Close the rear of a robot's screen head, and hold the head on its bracket. Datum: the centre of the glass; x across, y up, depth backward.

The front shell ends at depth 52, tilted 4 degrees with the top deeper, 181 mm wide, from y -141.5 to 161. Its screw bosses end at depth 25, at x ±78, y ±95, for 2.9 mm tapping screws from behind. A steel bracket has its rear face at depth 45 with M4 threads at x ±38, y -66 and 88. Its leg, 52 mm wide, passes backward into the mast with two leads. The mast's end covers x ±44, y -103 to -10.

A camera sits at depth 28 with screws at x ±26, y -117. Three flat radio antennas need a place inside. Someone may push or pull with 200 N at the upper edge of the glass, y 123. 1,000 a year.

Antennas rule out metal, and the many seats at different depths suit a moulding. It is ABS with a 2.5 mm wall and stays black as moulded. It is gated on its lower edge, where the scar is least seen. The antennas are stuck to the inside.

Everything stands on the plate as tapered tubes along the draw: four up to the shell's bosses, four pads to the bracket at depth 45, two posts for the camera. Wells from outside let the screws clamp a 2.5 mm floor right at each joint, so no tube is squeezed along its length.

A 200 N push at the upper edge puts about 125 N on each upper bracket screw. Its head shears 60 mm² of floor: 2 MPa. Where the wall bends I estimate 19 MPa, still to be tested.

The opening, 58 x 79.5 mm, passes the leg with 3 mm a side and stays hidden inside the mast's outline. The lower two bracket screws are hidden there as well, so back and bracket must be joined on the bench.

The part in build123d (millimetres):

```python
"""Head back. z points forward, out of the screen, so the brief's depths lie at negative z."""

from build123d import *

SIDES = (-1, 1)  # left, right
UP = (Align.CENTER, Align.CENTER, Align.MIN)
DOWN = (Align.CENTER, Align.CENTER, Align.MAX)
CLEAR = {3: 3.4, 4: 4.5, 5: 5.5, 6: 6.6, 8: 9}  # clearance holes, ISO 273
DRAFT = 1
CAMERA_PITCH = 52
WEDGE = 4
HEAD_DEPTH = 52
HEAD_WALL = 2.5
HEAD_ROWS = [(0, 171, -125.5, 125.5, 9), (12, 175, -135.5, 137.5, 15), (30, 178.5, -140, 150.5, 24), (HEAD_DEPTH, 181, -141.5, 161, 32)]  # depth, width, foot, top, corner
FOOT_CORNERS = (9, 15, 20, 23)  # tighter than the upper corners so that the shell draws
HEAD_SCREWS = [(a * 78, b * 95) for a in SIDES for b in SIDES]
HEAD_JOINT, HEAD_CAMERA = 25, (-117, 28)
BRACKET_DEPTH = 45
BRACKET_SCREWS = [(a * 38, y) for a in SIDES for y in (-66, 88)]
HEAD_BACK = Plane((0, 0, -HEAD_DEPTH)).rotated((-WEDGE, 0, 0))


def polygon(points, radius=0, grow=0):
    clockwise = sum(a[0] * b[1] - a[1] * b[0] for a, b in zip(points, [*points[1:], points[0]])) < 0
    with BuildSketch(mode=Mode.PRIVATE) as sketch:
        Polygon(*(points[::-1] if clockwise else points), align=None)
        if grow:
            offset(amount=grow, kind=Kind.INTERSECTION)
        if radius:
            fillet(sketch.vertices(), radius)
    return sketch.face()


def span(xs, ys, radius=0):
    return polygon([(xs[0], ys[0]), (xs[1], ys[0]), (xs[1], ys[1]), (xs[0], ys[1])], radius)


def prism(plane, face, start, stop):
    return Solid.extrude(plane.offset(start) * face, plane.z_dir * (stop - start))


def head_outline(row, inset=0, foot_inset=0, top_inset=0):
    _, width, foot, top, radius = HEAD_ROWS[row]
    with BuildSketch(mode=Mode.PRIVATE) as sketch:
        add(span((inset - width / 2, width / 2 - inset), (foot + foot_inset, top - top_inset)))
        fillet(sketch.vertices().group_by(Axis.Y)[0], FOOT_CORNERS[row] - inset)
        fillet(sketch.vertices().group_by(Axis.Y)[-1], radius - inset)
    return sketch.face()


def back_bosses():
    """What stands on the inside of the head's back: screw tubes, pads for the bracket and posts for the camera."""
    with BuildPart(mode=Mode.PRIVATE) as part:
        with Locations(*[(x, y, -HEAD_JOINT) for x, y in HEAD_SCREWS]):
            Cone(5.6, 4.8, 45, align=DOWN)
        with Locations(*[(x, y, -BRACKET_DEPTH) for x, y in BRACKET_SCREWS]):
            Cone(7, 6.6, 20, align=DOWN)
        with Locations(*[(side * CAMERA_PITCH / 2, HEAD_CAMERA[0], -HEAD_CAMERA[1]) for side in SIDES]):
            Cone(3.4, 3, 24, align=DOWN)
            Cone(1.05, 1.2, 16, align=DOWN, mode=Mode.SUBTRACT)
        split(bisect_by=HEAD_BACK.offset(-1))
    return part.part


def back_wells():
    """What is sunk in from the outside of the head's back: screw wells and the opening to the mast."""
    with BuildPart(mode=Mode.PRIVATE) as part:
        for points, depth, well, hole in ((HEAD_SCREWS, HEAD_JOINT, 3.1, 3.2), (BRACKET_SCREWS, BRACKET_DEPTH, 4.3, CLEAR[4])):
            with Locations(*[(x, y, -depth - HEAD_WALL) for x, y in points]):
                Cone(well + 0.8, well, 45, align=DOWN)
                Cylinder(hole / 2, HEAD_WALL, align=UP)
        add(prism(Plane.XY, span((-29, 29), (-90, -10.5), 2), -70, -40))
    return part.part


with BuildPart() as part:
    with BuildSketch(HEAD_BACK):
        add(head_outline(-1))
    extrude(amount=-HEAD_WALL, taper=WEDGE + DRAFT)
    chamfer(part.faces().sort_by(Axis(HEAD_BACK.origin, HEAD_BACK.z_dir))[0].edges(), 1)
    add(back_bosses())
    add(back_wells(), mode=Mode.SUBTRACT)

result = part.part
```
